One of two plates that carry spring force to the hub of a torsional damper; this one is on the gearbox side. Heights are from the plane of the spring axes, angles from one rivet.

- Hub: 57 mm boss, flange face at 8.7 mm, twelve 6 mm rivets on a 76 mm circle.
- Friction ring, 178.5 to 188 mm across, rubs on this plate at 7.7 mm.
- Four outer springs, 52 long and 31 across, on radius 68 at 90, 150, 270 and 330°. Both ends touch the plate at rest.
- Inner springs, 21.2 across, lie inside them and are met after 4.5° of twist.
- Two short springs, 35 long and 30 across, at 25.5 and 205.5°, are met after 12.5° in drive and 3.5° on overrun.
- Twist: -16° in drive, +6° on overrun. Another piece keeps the springs in.
- Load: half of 650 N m. Room: 210 mm across.
- Dry, up to 120 °C; 20,000 a year.

The hub seat lies 1 mm higher than the friction face, so the plate gets a shallow dish between 89 and 99 mm diameter. It is pressed from 4 mm 16MnCr5. The windows are pierced after forming, so that the dish does not distort them. Carbonitriding keeps the spring ends from digging in, and black oxide finishes it.

The long windows' ends flare by 5°. At 16° of twist the springs' seats then stand at 11° to each other, which spares the springs' outer sides. At rest only the inner corners of these ends touch.

A notch in each end, about 17 mm wide at its mouth, lets the inner spring wait. Its floor leans by 4.5°, so it meets the spring squarely at that twist.

The short springs' windows reach 8° beyond the spring's length each way from 30°. With the spring 4.5° off the middle, that gives 12.5 and 3.5°.

Windows end at radius 88, inside the friction ring's track. The 188 mm rim covers the ring.

CAD program (FreeCAD, mm):

```python
"""Side plate."""

import FreeCAD as App
import Part
from FreeCAD import Vector
from math import asin, cos, radians, sin, sqrt, tan

HUB_L = 35
BOSS_D = 57
RIVETS = 12
RIVET_PCD = 76
RIVET_HOLE = 6
SPRING_R = 68
LONG_D = 31
LONG_L = 52
SHORT_L = 35
LONG_AT, SHORT_AT = (90, 150, 270, 330), (30, 210)
SIDE_D, SIDE_BORE, SIDE_T, SIDE_Z, SIDE_CORNER = 188, BOSS_D + 0.8, 4, 7.7, 2
DISH_H, DISH_TOP_D, DISH_FOOT_D, DISH_BLEND = 1, 89, 99, 6
WINDOW_IN, WINDOW_OUT, WINDOW_CROWN, WINDOW_TAPER, WINDOW_CORNER = 50.5, 88, 5.3, 5, 4
NOTCH_W, NOTCH_CORNER, INNER_LAG = 16.6, 1, 4.5  # the notches reach the inner springs after so many degrees
NOTCH_SWING = 2.3  # their inner walls lean away by this, as the waiting spring swings inward
SECTOR_OUT, SHORT_LAG = 86, 8

ORIGIN, Z_AXIS = Vector(0, 0, 0), Vector(0, 0, 1)


def half_chord(d, z):
    """Half the width of a spring at the height z."""
    return sqrt((d / 2) ** 2 - z**2)


def round_corners(solid, x_min, x_max, radius):
    """Fillet the upright edges that lie between two values of x."""
    edges = [e for e in solid.Edges if e.BoundBox.ZLength > HUB_L / 2 and x_min < e.CenterOfMass.x < x_max]
    return solid.makeFillet(radius, edges)


def notched(window):
    """A long window with a notch for the inner spring at each end."""
    x_in, x_out = SPRING_R - NOTCH_W / 2, SPRING_R + NOTCH_W / 2
    floor = [(x, (LONG_L / 2 + x * sin(radians(INNER_LAG))) / cos(radians(INNER_LAG))) for x in (x_in - NOTCH_SWING, x_out)]
    half = [*floor[::-1], (x_in, LONG_L / 2)]
    points = [Vector(x, y, 0) for x, y in half] + [Vector(x, -y, 0) for x, y in half[::-1]]
    notches = Part.Face(Part.makePolygon(points + points[:1])).extrude(Vector(0, 0, HUB_L))
    window = window.fuse(notches).removeSplitter()
    return round_corners(window, floor[0][0] - 0.01, x_out + 0.01, NOTCH_CORNER)


def sector(r_in, r_out, inner_corner, outer_corner):
    """The part of a ring that a short spring sweeps, with rounded corners."""
    ends = []
    for r in (r_in, r_out):
        angle = asin(SHORT_L / 2 / r) + radians(SHORT_LAG)
        ends.append((r * cos(angle), r * sin(angle)))
    (x_in, y_in), (x_out, y_out) = ends
    outline = Part.Wire([
        Part.Arc(Vector(x_in, -y_in, 0), Vector(r_in, 0, 0), Vector(x_in, y_in, 0)).toShape(),
        Part.LineSegment(Vector(x_in, y_in, 0), Vector(x_out, y_out, 0)).toShape(),
        Part.Arc(Vector(x_out, y_out, 0), Vector(r_out, 0, 0), Vector(x_out, -y_out, 0)).toShape(),
        Part.LineSegment(Vector(x_out, -y_out, 0), Vector(x_in, -y_in, 0)).toShape(),
    ])
    solid = Part.Face(outline).extrude(Vector(0, 0, HUB_L))
    solid = round_corners(solid, 0, SPRING_R, inner_corner)
    return round_corners(solid, SPRING_R, r_out, outer_corner)


def long_window():
    seat = SPRING_R - half_chord(LONG_D, SIDE_Z)
    end = [(x, LONG_L / 2 + (x - seat) * tan(radians(WINDOW_TAPER))) for x in (WINDOW_IN, WINDOW_OUT - WINDOW_CROWN)]
    points = [Vector(x, -y, 0) for x, y in end[::-1]] + [Vector(x, y, 0) for x, y in end]
    crown = Part.Arc(points[-1], Vector(WINDOW_OUT, 0, 0), points[0]).toShape()
    outline = Part.Wire([*Part.makePolygon(points).Edges, crown])
    window = Part.Face(outline).extrude(Vector(0, 0, HUB_L))
    window = round_corners(window, SPRING_R, WINDOW_OUT, SIDE_CORNER)
    window = round_corners(window, 0, SPRING_R, WINDOW_CORNER)
    return notched(window)


levels = [(SIDE_BORE / 2, DISH_H), (DISH_TOP_D / 2, DISH_H), (DISH_FOOT_D / 2, 0), (SIDE_D / 2, 0)]
profile = [Vector(r, 0, SIDE_Z + z) for r, z in levels] + [Vector(r, 0, SIDE_Z + SIDE_T + z) for r, z in levels[::-1]]
plate = Part.Face(Part.makePolygon(profile + profile[:1])).revolve(ORIGIN, Z_AXIS, 360)
bends = [
    e for e in plate.Edges
    if isinstance(e.Curve, Part.Circle) and DISH_TOP_D / 2 - 1 < e.Curve.Radius < DISH_FOOT_D / 2 + 1
]
plate = plate.makeFillet(DISH_BLEND, bends)

# Four long windows, two sectors for the short springs and rivet holes
long = long_window()
for angle in LONG_AT:
    plate = plate.cut(long.rotated(ORIGIN, Z_AXIS, angle))

short = sector(WINDOW_IN, SECTOR_OUT, WINDOW_CORNER, SIDE_CORNER)
for angle in SHORT_AT:
    plate = plate.cut(short.rotated(ORIGIN, Z_AXIS, angle))

rivet = Part.makeCylinder(RIVET_HOLE / 2, HUB_L, Vector(RIVET_PCD / 2, 0, 0))
rivets = [rivet.rotated(ORIGIN, Z_AXIS, i * 360 / RIVETS) for i in range(RIVETS)]

result = plate.cut(rivets).removeSplitter()
Part.show(result)
```
